- Anchors an elastic strap to the side of a cloth glove; the strap holds the glove down on one finger.
- Strap: 10 mm wide, 1 mm thick, passed through the piece and through a slot of 11 × 1.8 mm in the cloth below.
- Datum: the centre of that slot, on the cloth's outer face. The cloth's flank is 5.4 mm wide here, and the slot's centre lies 2.8 mm from its upper edge.
- Strap pull: 9.5 N in normal use, 19 N when one stiff finger takes the whole drive force.
- The cloth stretches lengthwise in every stroke; no more than 8 mm of it may be held.
- Needed: 360 a year.

The narrow flank decides the proportions. The eye is 15 × 4.4 mm, and I cut its slot only 1.3 mm wide: it just passes the 1 mm strap and leaves a bar of 1.55 mm on each side.

At 19 N, a bar fixed at both ends of the 11 mm slot sees 19 × 11 / 12 = 17 N·mm. On the thinnest section, 2.6 × 1.55 mm, that is about 17 MPa. Even doubled by the notch at the slot's round end, it stays under PLA's 45 MPa. That is why the eye is 3 mm thick.

Only the middle 7 mm is glued to the cloth. The ends are relieved by 0.4 mm, so the cloth can stretch beneath them.

It is filament printed in PLA on its top face. The land then points up, the relief needs no support, and the layers run along the bars. A 0.3 mm bevel softens the outer top edge.

CAD program (FreeCAD, mm):

```python
"""Finger eye."""

import FreeCAD as App
import Part
from FreeCAD import Vector

EYE_LAND = 7
RELIEF = 0.4
EYE_W = 4.4
EYE_T = 3
EYE_SHORT = 15
SLOT_L = 11
EYE_SLOT_W = 1.3  # narrower than the net's slot under it: it just passes the strap, and leaves the bars wide
EYE_BEVEL = 0.3


def span(x, y, z):
    """A box between two values on each axis."""
    return Part.makeBox(
        abs(x[1] - x[0]), abs(y[1] - y[0]), abs(z[1] - z[0]),
        Vector(min(x), min(y), min(z)),
    )


def slot(overall, width, height):
    """A slot along x with round ends, centred on the origin, up from z = 0."""
    r = width / 2
    c = overall / 2 - r
    wire = Part.Wire([
        Part.LineSegment(Vector(-c, -r, 0), Vector(c, -r, 0)).toShape(),
        Part.Arc(Vector(c, -r, 0), Vector(c + r, 0, 0), Vector(c, r, 0)).toShape(),
        Part.LineSegment(Vector(c, r, 0), Vector(-c, r, 0)).toShape(),
        Part.Arc(Vector(-c, r, 0), Vector(-c - r, 0, 0), Vector(-c, -r, 0)).toShape(),
    ])
    return Part.Face(wire).extrude(Vector(0, 0, height))


length = EYE_SHORT

eye = span((-length / 2, length / 2), (-EYE_W / 2, EYE_W / 2), (0, EYE_T))
eye = eye.makeFillet(1.2, [e for e in eye.Edges if abs(e.CenterOfMass.z - EYE_T / 2) < 1e-4])
eye = eye.makeChamfer(EYE_BEVEL, [e for e in eye.Edges if abs(e.CenterOfMass.z - EYE_T) < 1e-4])
eye = eye.cut(slot(SLOT_L, EYE_SLOT_W, EYE_T))
for end in (-1, 1):
    eye = eye.cut(span((end * EYE_LAND / 2, end * length / 2), (-EYE_W / 2, EYE_W / 2), (0, RELIEF)))

result = eye.removeSplitter()
Part.show(result)
```
